We need the housing of a levelling valve for an air-floated lab table. A lever presses a plunger down, which opens a poppet. Heights count down from the sheet bracket above the valve.
- Bracket: four M4 threads on a 23 mm square. The valve must come off downwards.
- Plunger: 5.95 mm, with a 2.5 mm nose. Its O-ring works from 17 to 22.3 mm; its 10 mm shoulder lands at 15 mm.
- Return spring: 12.5 mm outside, stands at 15 mm.
- Poppet: 11 mm, rubber-faced, shuts upward at 28 mm. Air may hold it shut with 10 N at most.
- Cap: M16 x 1 from below, head landing at 44 mm, O-ring 16 x 1.5 under it.
- G1/8 ports for fittings 15 mm across corners: supply at 34 mm; outlet at 25 mm, square to it, left or right depending on the place.
- Air vented through the plunger comes out above its seal and must escape.
- A beam stands 27 mm from the axis.
- Dry air or nitrogen up to 6.9 bar; 450 a year.

Everything that moves lies on one axis, so the body is a block bored from both ends. It is milled from 6061-T6 and anodised black. At 42 mm across flats the octagon clears the beam by 6 mm, and its 17 mm flats are wide enough for the fittings.

From below, a 15 mm room holds the poppet and is also the tapping bore for M16 x 1. A recess 1.15 mm deep squeezes the cap's O-ring by 23%. The seat is a ring 4 mm outside and 3.2 mm inside, standing 0.8 mm proud. Air holds it shut with 12.6 x 0.69 = 8.7 N; a 6 mm seat would take 19.5 N.

From above, a 14 mm bore takes the spring, and its floor stops the plunger's shoulder. Below it a 6 mm guide holds the plunger and its seal. A 2.5 mm side hole lets vented air out.

There are two opposite outlets, so one body suits every place; the spare one is plugged. Four 4.5 mm holes run right through, so the screws go in from below.

The part in build123d (millimetres):

```python
"""Valve body. Supply at +x, an outlet at +y and at -y; the one that is not used is plugged.
Here z counts up from the underside, which lies 44 below the bracket."""

from math import radians, tan
from build123d import *

BREAK = 0.5
PORT = 9.73
PORT_CORE = 8.8
PORT_THREAD = 9
PORT_DRILL = 10.5
PASSAGE_D = 2.5
POINT = tan(radians(31))  # a drill's point is this much of its radius long
VALVE_AF = 42
VALVE_H = 44
SUPPLY_Z, OUTLET_Z, EXHAUST_Z = 10, 19, 34
PLUG_THREAD = 16
PLUG_TAP = 8
PLUG_GLAND_D = 20
PLUG_GLAND_H = 1.15
ROOM_D, ROOM_H, VALVE_SEAT_D, VALVE_SEAT_Z, THROAT_D = 15, 16.8, 4, 16, 3.2  # a small seat, which air at 6.9 bar holds shut with 8.7 N
GUIDE_D, GUIDE_Z, SPRING_BORE, SPRING_Z = 6, 20, 14, 29
VALVE_HOLE = 4.5
VALVE_SCREW_PITCH = 23
UP, DOWN = (Align.CENTER, Align.CENTER, Align.MIN), (Align.CENTER, Align.CENTER, Align.MAX)


def boss(d, z0, z1, mode=Mode.ADD):
    """A cylinder on the z axis of the current places, between two heights."""
    with Locations((0, 0, min(z0, z1))):
        Cylinder(d / 2, abs(z1 - z0), align=UP, mode=mode)


def bore(d, z0, z1):
    boss(d, z0, z1, Mode.SUBTRACT)


def drilled(d, depth):
    """A blind hole with its point, down from the current places."""
    bore(d, 0, -depth)
    with Locations((0, 0, -depth)):
        Cone(0, d / 2, d / 2 * POINT, align=DOWN, mode=Mode.SUBTRACT)


def tapped(d, core, thread, depth):
    drilled(core, depth)
    bore(d, 0, -thread)


def rim(part, d, z):
    """The round edge of that diameter and height about the z axis."""
    return part.edges().filter_by(GeomType.CIRCLE).filter_by(lambda e: abs(2 * e.radius - d) + abs(e.arc_center - Vector(0, 0, z)) < 0.01)


PORTS = [((1, 0), SUPPLY_Z, VALVE_AF / 2 - ROOM_D / 2 + 1), ((0, 1), OUTLET_Z, VALVE_AF / 2 - 1), ((0, -1), OUTLET_Z, VALVE_AF / 2 - 1)]


def valve_side(way, z):
    return Plane((way[0] * VALVE_AF / 2, way[1] * VALVE_AF / 2, z), z_dir=way)


with BuildPart() as body:
    with BuildSketch():
        RegularPolygon(VALVE_AF / 2, 8, major_radius=False, rotation=22.5)
    extrude(amount=VALVE_H)
    bore(ROOM_D, 0, ROOM_H)
    boss(VALVE_SEAT_D, VALVE_SEAT_Z, ROOM_H)
    bore(PLUG_THREAD, 0, PLUG_TAP)
    bore(PLUG_GLAND_D, 0, PLUG_GLAND_H)
    Hole(THROAT_D / 2)
    with Locations((0, 0, VALVE_H)):
        bore(SPRING_BORE, 0, SPRING_Z - VALVE_H)
        drilled(GUIDE_D, VALVE_H - GUIDE_Z)
    with GridLocations(VALVE_SCREW_PITCH, VALVE_SCREW_PITCH, 2, 2):
        Hole(VALVE_HOLE / 2)
    chamfer(rim(body, GUIDE_D, SPRING_Z), BREAK)
    for way, z, passage in PORTS:
        with Locations(valve_side(way, z)):
            tapped(PORT, PORT_CORE, PORT_THREAD, PORT_DRILL)
            bore(PASSAGE_D, 0, -passage)
    with Locations(valve_side((1, 0), EXHAUST_Z)):
        bore(PASSAGE_D, 0, -VALVE_AF / 2)

result = body.part
```
